Cover and tie across the head of a vehicle's guard frame, one at each end, 120 a year. x from the centreline, y = 0 on the posts' end faces and positive outward, z from the floor.

Two posts, 50.8 wide, have their outer sides at x ±510 and end at z 2638.5. Each offers M8 threads at x ±484.6, z 2600 and 2624. Hinge plates 6.35 thick lie on the same faces, from x ±460 to ±510, up to z 2584. Below, gate links and their screws swing through, up to z 2571.

Behind the posts' faces a gearmotor stands through the top: x -40 to 163, y -92 to -16, up to z 2676, with its lead leaving 50 further at the long end. A radio antenna, a dome 64 across on an M12 stud, should stand on top with a free view. The strong beam is elsewhere; this part carries no working load.

Covering from the front and from above needs an angle, so it is one 3.04 mm sheet of 5052 with one bend, 1020 long to match the posts. It is light, which counts at 2.65 m.

The web lies on the posts and ends at z 2575, 4 above the links' screws. At both ends it is notched up to z 2586 to let the hinge plates through. Four 9 mm holes take the M8 screws.

The top flange, at z 2650, reaches 101.6 back. A bay open to its rear edge, from x -44 to 213, clears the gearmotor and its lead, so the bar lifts off with the motor in place. The 12.5 hole for the antenna is at x -250, on unbroken sheet well away from the motor. Laser and brake do it all.

CAD program (build123d, mm):

```python
"""Top bar."""

from functools import cache
from build123d import *

SHEET = 3.04
CLEAR = {3: 3.4, 4: 4.5, 5: 5.5, 6: 6.6, 8: 9, 10: 11}  # clearance holes
SIDES = (-1, 1)
CONVEYOR_X = 510
POST_Y = 685
POST_W = 50.8
POST_L = 101.6
HEIGHT = 2650
POST_X, POST_FACE = CONVEYOR_X - POST_W / 2, CONVEYOR_X - POST_W
TOP_BAR_T, TOP_BAR_LOW, TOP_BAR_SCREWS = SHEET, 2575, [(s * POST_X, z) for s in SIDES for z in (2600, 2624)]
ANTENNA_X = -250
FORK_END = 12
HEAD_SCREWS = (2420, 2462, 2572)
CRANK_Y = 631
WORM_CASE = (80, 76)
GATE_MOTOR_END = 163
CUT = Mode.SUBTRACT
DOWN = (Align.CENTER, Align.CENTER, Align.MAX)


def level(z):
    """Sketch plane with (x, y), facing up."""
    return Plane.XY.offset(z)


def side(x):
    """Sketch plane with (y, z), facing +x."""
    return Plane.YZ.offset(x)


def front(y):
    """Sketch plane with (x, z), facing -y."""
    return Plane.XZ.offset(-y)


def outline(points):
    """A face through (u, v) or (u, v, corner radius)."""
    corners = [Vector(*p[:2]) for p in points]
    if sum(a.cross(b).Z for a, b in zip(corners, corners[1:] + corners[:1])) < 0:
        corners.reverse()
    with BuildSketch() as sketch:
        Polygon(*corners, align=None)
        for u, v, radius in (p for p in points if len(p) == 3):
            fillet(sketch.vertices().sort_by_distance((u, v, 0))[0], radius)
    return sketch.sketch


def folded(points, t, r):
    """Section of a bent sheet: one face runs through the points, the metal lies to its left, r is the inside radius."""
    path = [Vector(*p) for p in points]
    ways = [(b - a).normalized() for a, b in zip(path, path[1:])]
    near, far = [], []
    for p, a, b in zip(path, ways[:1] + ways, ways + ways[-1:]):
        q, turn = p + Vector(-a.Y - b.Y, a.X + b.X) * (t / (1 + a.dot(b))), a.cross(b).Z
        bends = abs(turn) > 1e-6
        near.append((p.X, p.Y, r + t * (turn > 0)) if bends else (p.X, p.Y))
        far.append((q.X, q.Y, r + t * (turn < 0)) if bends else (q.X, q.Y))
    return outline(near + far[::-1])


def rect(u0, u1, v0, v1, r=0, mode=Mode.ADD):
    with Locations(((u0 + u1) / 2, (v0 + v1) / 2)):
        RectangleRounded(abs(u1 - u0), abs(v1 - v0), r, mode=mode) if r else Rectangle(abs(u1 - u0), abs(v1 - v0), mode=mode)


def holes(plane, spots, d, depth):
    """Holes that go in from the plane, against the way it faces."""
    with Locations(plane), Locations(*spots):
        Cylinder(d / 2, depth, align=DOWN, mode=CUT)


@cache
def make_top_bar():
    """Its web lies on the posts at y = 0."""
    with BuildPart() as bar:
        extrude(side(0) * folded([(TOP_BAR_T, TOP_BAR_LOW), (TOP_BAR_T, HEIGHT), (-POST_L, HEIGHT)], TOP_BAR_T, 4), CONVEYOR_X, both=True)
        holes(front(0), TOP_BAR_SCREWS, CLEAR[8], TOP_BAR_T)
        holes(level(HEIGHT), [(ANTENNA_X, CRANK_Y - POST_Y)], 12.5, TOP_BAR_T)
        with BuildSketch(level(HEIGHT)):  # for the gate motor and its lead
            rect(-WORM_CASE[0] / 2 - 4, GATE_MOTOR_END + 50, -2 * POST_L, CRANK_Y + WORM_CASE[1] / 2 + 2 - POST_Y, 8)
        extrude(amount=-TOP_BAR_T, mode=CUT)
        with BuildSketch(front(0)):  # for the top hinges
            for s in SIDES:
                rect(s * (POST_FACE - 2), s * (CONVEYOR_X + 10), TOP_BAR_LOW - 10, HEAD_SCREWS[-1] + FORK_END + 2, 3)
        extrude(amount=-TOP_BAR_T, mode=CUT)
    return bar.part


result = make_top_bar()
```
